A pressure sensor gives our small quadcopter its height. Gusts from the propellers reach it and upset the reading, so we need something round it that calms the air yet lets slow pressure changes through.

The sensor stands on a circuit board and is 2.5 x 2 mm and 0.95 mm high, with a tiny port in its top that must stay uncovered. Directly above is a flat plastic land, 8 x 6.6 mm, centred on the sensor and 1.4 mm from the board. The part is fixed to the land before the board is screwed in, so it must find its own fit as the gap closes. It must not push hard on the board. 200,000 are needed each year.

Calming gusts while passing slow changes is what open-cell foam does, and its softness suits a gap that closes blind. I cut a ring from 2 mm strip on a steel-rule die and stick it to the land.

In the 1.4 mm gap the foam is squeezed by 30%, so it touches both faces all round without loading the board much. The hole is 3.4 mm across. The sensor measures 3.2 mm over its corners, so it stands free inside and nothing covers its port.

The outside is a 6.4 mm square with rounded corners, which stays on the 6.6 mm land with 0.1 mm to spare each side. The ring is 1.5 mm wide at its narrowest.

The part in CadQuery (millimetres):

```python
"""Barometer foam. An open-cell ring that the sensor breathes through; nothing touches its port."""

import cadquery as cq

FOAM_W = 6.4
FOAM_T = 2
FOAM_HOLE_D = 3.4

result = (
    cq.Workplane("XY")
    .rect(FOAM_W, FOAM_W)
    .extrude(FOAM_T)
    .edges("|Z")
    .fillet(0.5)
    .faces(">Z")
    .workplane()
    .hole(FOAM_HOLE_D)
)
```
